As this breaker truck rolls into its cubicle, a roller on its right side opens the safety shutters. Design the rail that holds that roller; 300 a year, indoors.

Coordinates: x from the truck's centre line, y back from its front face, z from the floor. The rail stands against two posts that end at x 447, with M10 bolts at y 140 and 454, z 303. A strut from the wheel carrier is welded to the same side at y 590 to 595, reaching up to z 320. The roller's pin is held by an M10 bolt at y 713, z 341; the roller itself fills x 517 to 587. Accessories need two M6 holes in a level face at x 479, y 640 and 664.

The cubicle's opening ends at x 650, and the wheel carrier's top is at z 180.

The force on the roller is not yet known. Racking is allowed 1,500 N for both shutters and all six main contacts together.

The roller sits 259 mm behind the last post, so the rail needs depth, and the strut cuts that overhang to 118 mm.

I fold 4 mm mild steel once into an angle 50 mm high and 53 mm wide. The web bolts to the posts; the flange stiffens it and gives the level face for accessories. Laser and brake need no special tools at 300 a year.

The roller's axis is 6 mm above the flange, so behind the flange's end the web rises as a flat ear to z 360. A 5 mm gap, cut to below the bend, separates ear and flange so that only the flange folds.

Under that gap the web is 38 mm high, and this is the weak spot. A lever at the roller's outer end pushes 138 mm out from it, so it yields at about 235 x 101 / 138 = 170 N. The shutters' force must be measured against that before release.

The rail is powder coated after its strut is welded on.

CAD program (OpenSCAD, mm):

```openscad
// Shutter rail right. x = 0 is the inner face of its web.

$fn = 96;
eps = 0.1;

CLEAR_6 = 6.6;
CLEAR_10 = 11;
RAIL_T = 4;
RAIL_W = 53;
RAIL_Y = [15, 688];
RAIL_Z = [285, 335];
RAIL_BOLTS = [[140, 303], [454, 303]];
RAIL_SCREWS = [[32, 640], [32, 664]];  // in its flange: from the web, y
ROLLER_AT = [713, 341];
PLATE_R = 8;

t = RAIL_T;
front = RAIL_Y[0];
rear = RAIL_Y[1];
low = RAIL_Z[0];
top = RAIL_Z[1];
y = ROLLER_AT[0];
z = ROLLER_AT[1];

function arc(r, from, to, centre, steps = 24) =
    [for (i = [0:steps])
        let (a = from + (to - from) * i / steps)
        centre + r * [cos(a), sin(a)]];

// The section of the rail in (x, z), bent with inside radius t.
module folded() {
    centre = [2 * t, top - 2 * t];
    polygon(concat(
        [[0, low]],
        arc(2 * t, 180, 90, centre),
        [[RAIL_W, top], [RAIL_W, top - t]],
        arc(t, 90, 180, centre),
        [[t, low]]
    ));
}

// The roller's plate in (y, z); its front end runs into the web.
module roller_plate() {
    lap = rear - 2 * PLATE_R;
    offset(r = PLATE_R) offset(delta = -PLATE_R)
        polygon([
            [lap, low],
            [y + 20, low],
            [y + 20, z + 19],
            [rear + 5, z + 19],
            [rear + 5, top - 3 * t],
            [lap, top - 3 * t]
        ]);
}

difference() {
    union() {
        translate([0, rear, 0])
            rotate([90, 0, 0])
                linear_extrude(rear - front)
                    folded();
        rotate([90, 0, 90])
            linear_extrude(t)
                roller_plate();
    }

    for (c = concat(RAIL_BOLTS, [ROLLER_AT]))
        translate([-eps, c[0], c[1]])
            rotate([90, 0, 90])
                cylinder(d = CLEAR_10, h = t + 2 * eps);

    for (c = RAIL_SCREWS)
        translate([c[0], c[1], top - t - eps])
            cylinder(d = CLEAR_6, h = t + 2 * eps);
}
```
